Two equal links, one above the other, let a robotic mower's cutting deck rise and fall without tilting.

Requirements:
- Pins of 5.94 mm at both ends, parallel, with centres 64 mm apart.
- Fixed end between two steel plates 30.0 mm apart; deck end between two plastic cheeks 27.2 mm apart.
- Swing from 18 degrees below level to 23 above.
- The second link runs parallel, its pins 24 mm above or below; the two must not touch at any angle.
- Up to 237 N along the link when the deck strikes a stump head on. The pair also keeps the deck from rolling sideways.
- At the lowest setting the lower link rests on a support and holds the deck's 8 N.
- No lubrication; 40,000 a year.

Pull and push are easy here; what the deck needs is a link that does not twist. So the eyes are as wide as their places allow, 29.6 mm at the fixed end and 26.8 at the deck, each with 0.2 mm free per side.

Between them runs a 2.8 mm web with a flange along each edge, 2 mm thick and almost 25 mm wide, and two cross ribs. At 237 N this section, about 125 mm² with the flanges' draft, sees 1.9 MPa. The eyes are about 12 mm across, so the links stay well apart at full swing.

PA6-GF30 runs dry on steel pins and is stiff. The mould parts in the web's middle plane. Its core pins meet there, so the bore is 6.06 mm in the middle and opens to about 6.4 at its mouths. That costs some rock on the pin, about 0.8 degrees each way at each end, so the deck can roll by about 1.7 each way, and by about 2.1 with the pins' own play in plates and cheeks. Most of the rock is the bores' draft, 0.6 degrees at each end, and it stops where the pin meets their mouths; the eyes' faces would touch only at 2 degrees per end.

CAD program (build123d, mm):

```python
"""Deck link. Its pivot eye is the origin, and its pins run along z."""

import math
from build123d import *

DRAFT = 1.5
LEAST_DRAFT = 0.6
RIB_COVE = 1
PIN_D = 6
PIN_GRIP = 34.2
LINK_LENGTH = 64
LINK_EYE_D = 12
LINK_HALF = 5.4
CHEEK_X = 13.6
BRACKET_T = 2


def cone(height, angle=DRAFT):
    """How much a drafted face leans over that height."""
    return height * math.tan(math.radians(angle))


def rod(at, way, d, length):
    return Solid.make_cylinder(d / 2, length, Plane(at, z_dir=way))


def peg(x, y, root, tip, d, angle=1.0):
    """An upright boss or core pin from height root to height tip, d across at its tip."""
    way, length = (0, 0, math.copysign(1, tip - root)), abs(tip - root)
    return Solid.make_cone(d / 2 + cone(length, angle), d / 2, length, Plane((x, y, root), z_dir=way)) if angle else rod((x, y, root), way, d, length)


def inset(points, by):
    """A closed anticlockwise outline, moved in."""
    ring = [Vector(p) for p in points]
    return [(p.X, p.Y) for p in shifted(ring, outward(ring, range(len(ring))), -by)]


def outline(points, radius, out, z):
    face = Face(Wire.make_polygon([(x, y, z) for x, y in inset(points, -out)]))
    return (face.fillet_2d(radius + out, face.vertices()) if radius else face).outer_wire()


def slab(points, radius, *levels):
    """A drafted prism on an anticlockwise outline with round corners. Each level is a height and how far the outline stands out there."""
    return Solid.make_loft([outline(points, radius, out, z) for z, out in levels], ruled=True)


def rib(start, end, root, tip, thickness, angle=0.6):
    """An upright rib between two points of the plan, that thick at its tip."""
    a, b = Vector(start), Vector(end)
    side = Vector((a - b).Y, (b - a).X).normalized() * (thickness / 2)
    return slab([(p.X, p.Y) for p in (a - side, b - side, b + side, a + side)], 0, (root, cone(abs(tip - root), angle)), (tip, 0))


def outward(ring, corners=()):
    """The level direction out of an anticlockwise ring at each station, mitred at its corners."""
    ways = []
    for k, p in enumerate(ring):
        a, b = p - ring[k - 1], ring[(k + 1) % len(ring)] - p
        a, b = Vector(a.Y, -a.X).normalized(), Vector(b.Y, -b.X).normalized()
        ways.append((a + b) / (1 + a.dot(b)) if k in corners else (a + b).normalized())
    return ways


def shifted(ring, ways, out=0.0, up=0.0):
    return [p + w * out + Vector(0, 0, up) for p, w in zip(ring, ways)]


def creases(body):
    """Each edge between two faces, and the angle by which the surface turns there: it is negative in an inside corner."""
    sides = {}
    for face in body.faces():
        for edge in face.edges():
            sides.setdefault(edge, []).append(face.normal_at(edge @ 0.5))
    turn = lambda edge, a, b: math.copysign(a.get_angle(b), a.cross(b).dot(edge % 0.5))
    return [(edge, turn(edge, *normals)) for edge, normals in sides.items() if len(normals) == 2]


def inside_corners(body, least=30):
    return ShapeList(edge for edge, turn in creases(body) if turn < -least)


halves = (PIN_GRIP / 2 - BRACKET_T - 0.3, CHEEK_X - 0.2)
with BuildPart() as link:
    with BuildSketch():
        with Locations((LINK_LENGTH / 2, 0)):
            Rectangle(LINK_LENGTH, LINK_EYE_D - 3)
    extrude(amount=1.4, both=True)
    for way in (1, -1):
        add([peg(x, 0, 0, way * half, LINK_EYE_D - 0.3, 0.6) for x, half in zip((0, LINK_LENGTH), halves)])
        add([rib((1, y), (LINK_LENGTH - 1, y), 0, way * (halves[1] - 1), 2) for y in (1 - LINK_HALF, LINK_HALF - 1)])
        add([rib((LINK_LENGTH * k / 3, -4), (LINK_LENGTH * k / 3, 4), 0, way * (halves[1] - 2), 1.8) for k in (1, 2)])
    fillet(inside_corners(link.part), RIB_COVE)
    add([peg(x, 0, way * halves[0], 0, PIN_D + 0.06, LEAST_DRAFT) for x in (0, LINK_LENGTH) for way in (1, -1)], mode=Mode.SUBTRACT)

result = link.part
```
